When a stapler's lid is swung open, this part pulls the staple pusher back so that a new strip can be laid in. Datum: the lid's hinge axis, x forward along the magazine, z up.

- **Lid:** a channel 13.0 mm wide outside with 0.8 mm walls. Holes of 1.7 mm at x 49.5, z 9.4 carry this part. It opens by 65°.
- **Magazine:** walls 13.3 mm apart inside, 15.3 mm outside. Each has a long slot, 3.2 mm high, centred at z 7.9, with its front end at x 96.5. At the rear the slots turn up, and the part should come to rest there at z 11.8.
- **Pusher:** an upright tab, 5.4 mm wide, front face at x 93.75 when the magazine is empty. Its spring pushes it forward with up to 6.4 N.

The pusher must come back at least 50 mm. Fit it without extra fasteners. Slots are greased; 100,000 a year.

One flat fork, stamped from 0.8 mm hard 301 strip, does this without pins. Its cross bar is 16.5 mm long, so its ends stand 0.6 mm outside the magazine's walls and run in the slots. It goes in twisted. Two prongs lead back to small ears that spring into the lid's holes. The ears are 1.3 × 0.8 mm, 1.53 mm across corners, and turn freely in 1.7 mm.

To enter the lid each prong bends inward by 0.8 mm. At 2.1 mm wide and 45 mm long that costs about 240 MPa, well within hard strip.

The length of 45.5 mm between ears and bar sets the travel. Closed, the bar lies at x 95.0, just ahead of the pusher's tab. With the lid open 65° it rests at x 38.8, z 11.8, so it has moved 56 mm. The prongs stand 6.6 mm apart, and the tab passes between them.

CAD program (FreeCAD, mm):

```python
"""Draw link. A flat fork. Its bar is twisted into the magazine's slots, and its prongs spring into the lid's holes.

The origin is not the lid's hinge axis but the middle of the ears' axis, at half the sheet's thickness. The fork lies flat in XY, with x toward the bar.
"""

import FreeCAD as App
import Part
from FreeCAD import Vector

CHANNEL = 13.3
MAG_T = 1
MAG_HALF = CHANNEL / 2 + MAG_T
THIN = 0.8
LID_HALF = 6.5
DRAW_LENGTH = 45.5
DRAW_PRONG = (3.3, 5.4)
DRAW_EAR = 1.3


def both_sides(corners):
    return corners + [(x, -y, *radius) for x, y, *radius in reversed(corners)]


(inner, outer), ear, bar = DRAW_PRONG, DRAW_EAR / 2, DRAW_LENGTH

# corners (x, y) or (x, y, radius)
corners = both_sides([(bar + ear, MAG_HALF + 0.6), (bar - ear, MAG_HALF + 0.6), (bar - ear, outer, 0.4), (ear, outer, 0.25), (ear, LID_HALF),
                      (-ear, LID_HALF), (-ear, inner, 1), (bar - ear, inner, 0.5)])

points = [Vector(c[0], c[1], -THIN / 2) for c in corners]
link = Part.Face(Part.makePolygon(points + points[:1])).extrude(Vector(0, 0, THIN))
for x, y, radius in (c for c in corners if len(c) == 3):
    edge = min(link.Edges, key=lambda e: e.CenterOfMass.distanceToPoint(Vector(x, y, 0)))
    link = link.makeFillet(radius, [edge])

result = link
Part.show(result)
```
